The electronics box on a forearm needs closing. It is opened only to change the cell or the board, so it should resist idle fingers. Depths are from the closed unit's top face; x runs from its middle toward the hand, y to the left.

The box is 38 x 31 mm outside with 1.2 mm walls, and its rim lies at 1.2. Four openings are cut down from the rim. One, for a switch, stays open. The others, 27 mm wide in the middle of the front, 10.6 mm at the rear (y -9.8 to 0.8) and 10 mm on the right (x -16.6 to -6.6), must be closed down to 5.3, 5.3 and 5.8. The board's top is at 5.5; it reaches out through the front and rear openings, lies loose on ledges and mustn't rattle.

At x -4 each long wall has a pocket inside, 2.4 mm wide and 0.9 mm deep, with its upper edge at 13.2. The board is notched there, 1.9 mm clear of each wall, and the box's floor is at 15. Through a 1.5 mm hole a thinner pin can reach the far pocket, on the left, from outside; a shaft there is 2 mm deep from the wall's inside. Ten a year.

Sintered PA12 is tough enough to spring, so the lid holds itself with two hooks and needs no screws. It is printed with its top face up.

Each hook is 2 mm wide and 0.8 mm thick, and reaches 12.3 mm down to its catch. Its barb must bend in by 0.7 mm to pass the wall: 1.5 x 0.8 x 0.7 / 12.3² is a strain of 0.6%, which PA12 takes repeatedly. The pin pushes the far barb back by the same 0.7 mm, within the 1.1 mm that the shaft leaves behind the hook.

The plate is 1.2 mm thick. Three tabs hang into the openings, 0.2 mm clear at each side. Four corner posts end 0.1 mm above the board, so they don't bend it. But the catches lie 0.3 mm below the pockets' upper edges, so with nothing between them the lid could lift by 0.3 mm and the board by 0.4 mm, and both would rattle. So a strip of soft foam is glued along the front and the rear tab, where the board reaches out: 0.5 mm thick at the front, 1 mm at the rear. The rear strip, squeezed to 0.5 mm, presses the board down and the lid up against its catches; the lid tips on them until the front strip presses the board too. It rides 0.3 mm high, level to about 0.1 mm. A 1 mm strip at the front, which is longer and farther from the hooks, would lift the lid there by another 0.3 mm. The right tab is drawn down to 6.2, so it ends at about 5.9; the other two end at about 5.0, and their strips close the openings down to the board. Those two tabs mustn't be longer themselves: at 5.6 they would strike the board when the lid is pressed onto the rim. The top edge has a 0.3 mm chamfer, and a hand figure stands 0.8 mm proud of the face.

The part in FreeCAD (millimetres):

```python
"""Lid. Origin: middle of its top face; z points up, so depths are negative."""

import FreeCAD as App
import Part
from FreeCAD import Vector

BOX_L = 38
BOX_W = 31
WALL = 1.2
BOARD_TOP, BOARD_PLAY = -5.5, 0.3
TONGUE_W = 26.6
TAB_Y = (-9.5, 0.5)
FIT, CORNER_R = 0.2, 0.8
USB_WINDOW, USB_LINTEL = (-16.6, -6.6), -6.2  # closes the window down to -5.8 though the lid rides 0.3 high
LEDGE_X = 16.8
LEDGE_L = 2
HOOK_X, HOOK_W, HOOK_T, HOOK_CATCH, BARB, BARB_L = -4, 2, 0.8, -13.5, 0.8, 1.2  # the lid's two snap hooks
HOOK_PLAY = 0.1
RELIEF_H, RELIEF_R = 0.8, 2.5  # the hand that stands on the lid, and the radius of its palm's corners
RELIEF_FINGER_W, RELIEF_PITCH, RELIEF_TIPS = 2.3, 3.8, (4, 12.5, 13.5, 11.5, 9.5)  # x of the fingertips, thumb first
RELIEF_WRIST, RELIEF_HEEL_X, RELIEF_FORKS = (-13.5, 5), -7.5, (-5, 0, 0, 0)  # x and half width of the wrist; x where the palm is widest, and where the gaps begin


def block(x, y, z):
    """A box by its faces."""
    return Part.makeBox(x[1] - x[0], y[1] - y[0], z[1] - z[0], Vector(x[0], y[0], z[0]))


def notches(shrink=0.0):
    """The openings that the board's sockets and its tab come down into, each with the lower edge of the lid's skirt."""
    front, near, rear = (BOX_L / 2 - WALL, BOX_L / 2), (-BOX_W / 2, WALL - BOX_W / 2), (-BOX_L / 2, WALL - BOX_L / 2)
    return [(front, (shrink - TONGUE_W / 2 - FIT, TONGUE_W / 2 + FIT - shrink), BOARD_TOP + FIT),
            ((USB_WINDOW[0] + shrink, USB_WINDOW[1] - shrink), near, USB_LINTEL),
            (rear, (TAB_Y[0] - BOARD_PLAY + shrink, TAB_Y[1] + BOARD_PLAY - shrink), BOARD_TOP + FIT)]


def hand_figure():
    """A palm that narrows to the wrist, with a thumb and four fingers."""
    (wrist_x, wrist), side = RELIEF_WRIST, 2 * RELIEF_PITCH + RELIEF_FINGER_W / 2
    finger_r, gap_r = RELIEF_FINGER_W / 2, (RELIEF_PITCH - RELIEF_FINGER_W) / 2
    outline = []
    start = at = Vector(RELIEF_HEEL_X, -side, 0)
    for k, tip in enumerate(RELIEF_TIPS):
        y = (k - 2) * RELIEF_PITCH
        low, high = Vector(tip - finger_r, y - finger_r, 0), Vector(tip - finger_r, y + finger_r, 0)
        outline += [Part.LineSegment(at, low), Part.Arc(low, Vector(tip, y, 0), high)]
        at = high
        if k < len(RELIEF_FORKS):
            fork, y = RELIEF_FORKS[k], y + RELIEF_PITCH / 2
            low, high = Vector(fork + gap_r, y - gap_r, 0), Vector(fork + gap_r, y + gap_r, 0)
            outline += [Part.LineSegment(at, low), Part.Arc(low, Vector(fork, y, 0), high)]
            at = high
    for point in (Vector(RELIEF_HEEL_X, side, 0), Vector(wrist_x, wrist, 0), Vector(wrist_x, -wrist, 0), start):
        outline.append(Part.LineSegment(at, point))
        at = point
    hand = Part.Face(Part.Wire([curve.toShape() for curve in outline])).extrude(Vector(0, 0, RELIEF_H))
    corners = [e for e in hand.Edges
               if e.BoundBox.ZLength > RELIEF_H / 2 and e.CenterOfMass.x < RELIEF_HEEL_X + 0.1]
    return hand.makeFillet(RELIEF_R, corners)


hook_y = BOX_W / 2 - WALL - HOOK_PLAY

plate = block((-BOX_L / 2, BOX_L / 2), (-BOX_W / 2, BOX_W / 2), (-WALL, 0))
plate = plate.makeFillet(CORNER_R, [e for e in plate.Edges if e.BoundBox.ZLength > WALL / 2])
plate = plate.makeChamfer(0.3, [e for e in plate.Edges if e.CenterOfMass.z > -WALL / 4])

skirts = [block(x, y, (lintel, -WALL)) for x, y, lintel in notches(FIT)]  # soft foam is glued under the front one, 0.5 thick, and the rear one, 1 thick

# posts that locate the lid and end just above the board
post_x, post_y, post_l, post_w = LEDGE_X - FIT / 2, hook_y - 0.8, LEDGE_L - FIT, 1.4
posts = [block((x - post_l / 2, x + post_l / 2), (y - post_w / 2, y + post_w / 2), (BOARD_TOP + 0.1, -WALL))
         for x in (-post_x, post_x) for y in (-post_y, post_y)]

profile = [(hook_y - HOOK_T, -WALL), (hook_y - HOOK_T, HOOK_CATCH - BARB_L), (hook_y, HOOK_CATCH - BARB_L), (hook_y + BARB, HOOK_CATCH - 0.2),
           (hook_y + BARB, HOOK_CATCH), (hook_y, HOOK_CATCH), (hook_y, -WALL)]
points = [Vector(HOOK_X - HOOK_W / 2, y, z) for y, z in profile]
hook = Part.Face(Part.makePolygon(points + points[:1])).extrude(Vector(HOOK_W, 0, 0))
hooks = [hook, hook.mirror(Vector(0, 0, 0), Vector(0, 1, 0))]

result = plate.fuse(skirts + posts + hooks + [hand_figure()]).removeSplitter()
Part.show(result)
```
